- Lies on the back of a therapy glove, behind a finger's knuckle, between the cloth and three plastic feet. It keeps the rearmost holder of an air bellows from tipping.
- Datum: the holder's rear row of stitch holes; distances run toward the fingertip.
- Each row in the feet has four 1.2 mm holes at 2.8 mm pitch. The rows lie at 0 and 14.7 mm (holder), 24.3 and 30.2 mm (first clip), 39.7 and 45.6 mm (second clip). The feet are 12 mm wide.
- The knuckle lies at 42.7 mm, and the finger must bend freely from there on.
- Load: 17.4 N pushes the holder rearward, 11.5 mm above this part's top face, thousands of times.
- Worn against a sweating hand, through 1.5 to 2 mm of cloth.
- 120,000 a year.

A bending moment has to pass through something thin enough to wear. I stamp the stay from stainless 301 spring strip, which stands sweat, and tumble it so that its edges do not cut the cloth.

It is as wide as the feet, 12 mm, and 0.8 mm thick. The moment is 17.4 x 11.9 = 207 N mm. The weakest section is a row of four holes, which leaves 7.2 mm of width and 0.77 mm³ of section modulus, so the stress is 270 MPa. Strip half as thick would see over 1,000 MPa.

It runs from 2.9 mm behind the datum to the knuckle, 45.5 mm in all. That length spreads the moment, so the hand feels about 207 / 45.5 = 4.5 N at each end. Stopping at the knuckle leaves out the second clip's front row, which is sewn to cloth alone. Five rows of holes let the needle pass through feet, steel and cloth together. The corners have R 1.5.

CAD program (build123d, mm):

```python
"""Finger stay. y runs toward the fingertip, and the datum, the holder's rear row of holes, lies at y = -11.75; z = 0 is the face on the cloth."""

import math
from build123d import *

PITCH = 17  # clip to clip, along the cloth
BOW = 5  # back-bow of the open hand from clip to clip, degrees
AXIS_H = 11.5  # bellows axis over the cloth
FINGERS = ["index", "middle", "ring", "little"]
STILL = {"thumb": 1, **dict.fromkeys(FINGERS, 2)}  # fold groups behind the knuckle: a stay keeps their length, and cuff and palm strap hold them down on the hand
NECK_D = 12
SPAN = PITCH - (2 * AXIS_H + NECK_D) * math.tan(math.radians(BOW / 2))  # a group of folds with its necks
CLIP_L = 3.2
SOLE_W = 12
SOLE_T = 1.4
SOLE_OVER = 2.7
STITCH_D, STITCH_PITCH, STITCHES = 1.2, 2.8, 4  # in each of a sole's two rows
ANCHOR_L = 12
STAY_T, STAY_TAIL, STAY_R = 0.8, 1.5, 1.5  # the spring steel strip under a root anchor and its clips, and how far it runs on behind the sole


def turned(points, place=Location()):
    """A body of revolution about z from (radius, z) points."""
    with BuildPart() as body:
        with BuildSketch(Plane.XZ):
            Polygon(*points, align=None)
        revolve(axis=Axis.Z)
    return place * body.part


def rod(d, length, place):
    return turned([(0, 0), (d / 2, 0), (d / 2, length), (0, length)], place)


def stitch_holes(behind, ahead):
    """A row of holes behind a head and one before it, both open to the needle."""
    rows = (behind - SOLE_OVER / 2, ahead + SOLE_OVER / 2)
    return [rod(STITCH_D, SOLE_T + 1, Pos((k - (STITCHES - 1) / 2) * STITCH_PITCH, y, -1)) for k in range(STITCHES) for y in rows]


groups = STILL["middle"]

face = CLIP_L / 2
back = face - ANCHOR_L - SOLE_OVER - STAY_TAIL
with BuildPart() as strip:
    with BuildSketch():
        with Locations((0, back)):
            RectangleRounded(SOLE_W, groups * SPAN - back, STAY_R, align=(Align.CENTER, Align.MIN))
    extrude(amount=STAY_T)
    add(stitch_holes(face - ANCHOR_L, face), mode=Mode.SUBTRACT)
    for k in range(1, groups + 1):
        add(stitch_holes(k * SPAN - face, k * SPAN + face), mode=Mode.SUBTRACT)

result = strip.part
```
